The trigger of a caulking gun needs a permanent pivot across the handle's housing. The housing is a steel channel, 22 mm wide outside, with walls 1.5 mm thick. The trigger is a channel too, 18.4 mm wide with 1.5 mm walls, and sits centrally between them. It must swing freely through 41 degrees for the life of the gun, also after the pivot has been fastened.

At full thrust the trigger loads the pivot with 1,320 N, shared by its two walls. An 8 mm rod passes square to the pivot, its axis 10 mm below. A coil spring, 12 mm across, surrounds the rod there. The holes in both channels will be made to suit your diameters. Hands touch the outside, and rain gets everywhere. Plan for 200,000 a year.

Closing a plain rivet would squeeze the housing's walls onto the trigger. So this one has a shoulder: 6 mm thick and 20.5 mm long, from the outside of the left wall to the inside of the right one. The setting force goes into the right wall alone, and the trigger keeps its 0.6 mm of total side play.

The tail is 4 mm thick through the 1.5 mm wall, and is upset to a head 6.5 mm across and 1 mm high. Half the load shears it with 660 / 12.6 = 52 MPa, which soft steel carries easily. The shoulder clears the rod by 3 mm, and the spring round it by 1 mm.

At this volume it is cold headed from C10C, which is soft enough to head and to set. The outer head is a smooth dome, 9 mm across and 2.5 mm high, since hands touch it. Paint protects the heads. The trigger rubs it off the shoulder, which therefore needs grease once the paint is dry.

The part in CadQuery (millimetres):

```python
"""Pivot rivet."""

import math

import cadquery as cq

HANDLE_T = 1.5
HANDLE_WIDTH = 22
DOME_D, DOME_HEIGHT = 9, 2.5
RIVET_EDGE = 0.6
RIVET_D = 6
TAIL_D = 4
SET_D = 6.5
SET_HEIGHT = 1
PIVOT_SHOULDER = HANDLE_WIDTH - HANDLE_T  # bears on the right wall, so that setting doesn't pinch the trigger


def rivet_shank(shoulder, grip):
    """Shoulder, tail and set head, down from the head's seat."""
    return (
        cq.Workplane("XY")
        .circle(RIVET_D / 2)
        .extrude(-shoulder)
        .faces("<Z")
        .workplane()
        .circle(TAIL_D / 2)
        .extrude(grip)
        .faces("<Z")
        .workplane()
        .circle(SET_D / 2)
        .extrude(SET_HEIGHT)
        .faces("<Z")
        .edges()
        .fillet(RIVET_EDGE)
    )


dome_r = ((DOME_D / 2) ** 2 + DOME_HEIGHT**2) / (2 * DOME_HEIGHT)
half_angle = math.asin(DOME_D / 2 / dome_r) / 2
dome_mid = (
    dome_r * math.sin(half_angle),
    DOME_HEIGHT - dome_r * (1 - math.cos(half_angle)),
)

rivet = (
    cq.Workplane("XZ")
    .moveTo(0, DOME_HEIGHT)
    .threePointArc(dome_mid, (DOME_D / 2, 0))
    .lineTo(0, 0)
    .close()
    .revolve(360, (0, 0, 0), (0, 1, 0))
    .union(rivet_shank(PIVOT_SHOULDER, HANDLE_T))
)

result = rivet
```
